- End rib of a survey drone's plug-on wing panel. It holds the spars, the connector and the latch at their pitch.
- Two per aircraft, 120 a year; the same piece serves left and right.
- Datum: y aft from the main spar's axis, z up from the chord plane.
- Wing section here: chord 318 mm from y = -88 to 230, 13% thick, 4% camber. Skin and lining take 1.05 mm inside that outline.
- Main spar tube: 24 mm at y = 0, z = 7. Rear spar tube: 12 mm at y = 132, z = 5. Both are bonded in, and their pitch must match the fuselage's tubes.
- Connector at y = 65, z = 11: body 41.3 x 10.7 mm, flange 53 x 12.5 on the outer face, two M3 screws 47 mm apart.
- Latch bush: 10 mm at y = -40, z = 8, flanged inside. Bush and shim together are 6 mm deep at the rib.
- Twist from the lift rotors: up to 43 N m.

Twist arrives as a couple between the two spars: 43 N m over 132 mm is 325 N at the rear one. On a 12 mm tube in a 6 mm plate that is 4.5 MPa, which plywood takes without a metal sleeve. The latch bush and its shim need the same 6 mm.

- **Process:** the outline and openings are laser-cut. The spar seats are then reamed to 24.03 and 12.03 mm, because a laser's edge is not true enough for panels that have to slide onto fixed tubes.
- **Outline:** 1.25 mm inside the wing's surface, which leaves 0.2 mm for bonding paste over the lining. It stops short of the thin trailing edge.
- **Connector:** a 42.5 x 11.4 mm window lets the body through and leaves its flange wood to lie on. The two 3.2 mm screw holes are laser-cut with it, not drilled: only 0.65 mm of wood is left between each and the window, and a drill would break it out. Flange and nut bear on the wood round the rest of each hole.
- **Latch:** a 10.2 mm hole, with 0.1 mm all round for glue.

The rib is painted, as its face is open to the weather when the wing is off.

The part in CadQuery (millimetres):

```python
"""Wing root rib, lying flat: x runs aft from the main spar's axis, y up from the chord plane, and z = 0 is the middle of its thickness."""

import math
import cadquery as cq

UP, DOWN = 1, -1
CLOTH = 0.25  # glass tape and carbon cloth, wetted with epoxy
REAMED = 0.03  # play of a ground tube in its reamed seat

SPAN = 1456  # of the skins
ROOT, END = (-88, 230), (-33, 143)  # leading and trailing edge
THICK, CAMBER = 0.13, 0.04
SPAR = (0, 7)  # y and z of the main tube
REAR = (132, 5)  # y and z of the rear tube or pin
PLUG = (65, 11)  # y and z of the root connector
SKIN = 0.8
LINED = SKIN + CLOTH + 0.2  # depth of what lies inside a liner or tape
EDGE, STRAIGHT = 1.3, 0.7  # half thickness of the trailing edge; the section runs straight from this share of the chord
ROOT_RIB = 6
SPAR_D = 24
REAR_SPAR_D = 12
WING_LATCH = (-40, 8)
LATCH_BUSH_D = 10
DSUB_CUTOUT = (42.5, 11.4)
DSUB_HOLES = 47


def edges_at(s):
    return [a + (b - a) * s / SPAN for a, b in zip(ROOT, END)]


def ordinate(u, side):
    """After a NACA four-digit section, as a share of the chord."""
    v = 1.06 * u
    half = 5 * THICK * (0.2969 * math.sqrt(v) - 0.126 * v - 0.3516 * v ** 2 + 0.2843 * v ** 3 - 0.1015 * v ** 4)
    return half + side * CAMBER * (1 - ((v - 0.4) / (0.4 if v < 0.4 else 0.6)) ** 2)


def aft_slope(side):
    return ordinate(STRAIGHT, side) / (1 - STRAIGHT)


def foil(lead, chord, side, inset):
    """One side of a section as (y, z): the curve from the leading edge, and last the trailing edge."""
    def curve(u):
        return cq.Vector(u * chord, chord * ordinate(u, side) + EDGE * (1 - (1 - u / STRAIGHT) ** 2))

    points = [(inset, 0)]
    for k in range(1, 15):
        u = STRAIGHT * (k / 14) ** 2
        along = (curve(u * 1.001) - curve(u * 0.999)).normalized()
        p = curve(u)
        points.append((p.x + along.y * inset, p.y - along.x * inset))
    slope = aft_slope(side)
    low = EDGE - inset * math.hypot(1, slope)
    back = max(inset + 0.1, (0.3 - low) / slope)
    points.append((chord - back, low + slope * back))
    return [(lead + x, side * y) for x, y in points]


lead, trail = edges_at(ROOT_RIB)
upper, lower = (foil(lead, trail - lead, side, LINED) for side in (UP, DOWN))
knots = list(range(len(upper) - 1))
end = upper[-1][0] - 10

(y, z), (wide, high) = PLUG, DSUB_CUTOUT
holes = [
    (SPAR_D + REAMED, *SPAR),
    (REAR_SPAR_D + REAMED, *REAR),
    (LATCH_BUSH_D + 0.2, *WING_LATCH),
    (3.2, y + DSUB_HOLES / 2, z),
    (3.2, y - DSUB_HOLES / 2, z),
]

profile = (
    cq.Workplane("XY", origin=(0, 0, -ROOT_RIB / 2))
    .spline(upper[:-1], parameters=knots)
    .lineTo(*upper[-1])
    .lineTo(*lower[-1])
    .lineTo(*lower[-2])
    .spline(lower[:-1], parameters=knots)
    .wire()
)
for d, hole_y, hole_z in holes:
    profile = profile.moveTo(hole_y, hole_z).circle(d / 2)

aft = cq.Workplane("XY").box(200, 100, 2 * ROOT_RIB).translate((end + 100, 0, 0))
cutout = cq.Workplane("XY").box(wide, high, 2 * ROOT_RIB).edges("|Z").fillet(1.5).translate((y, z, 0))

result = profile.extrude(ROOT_RIB).cut(aft).cut(cutout)
```
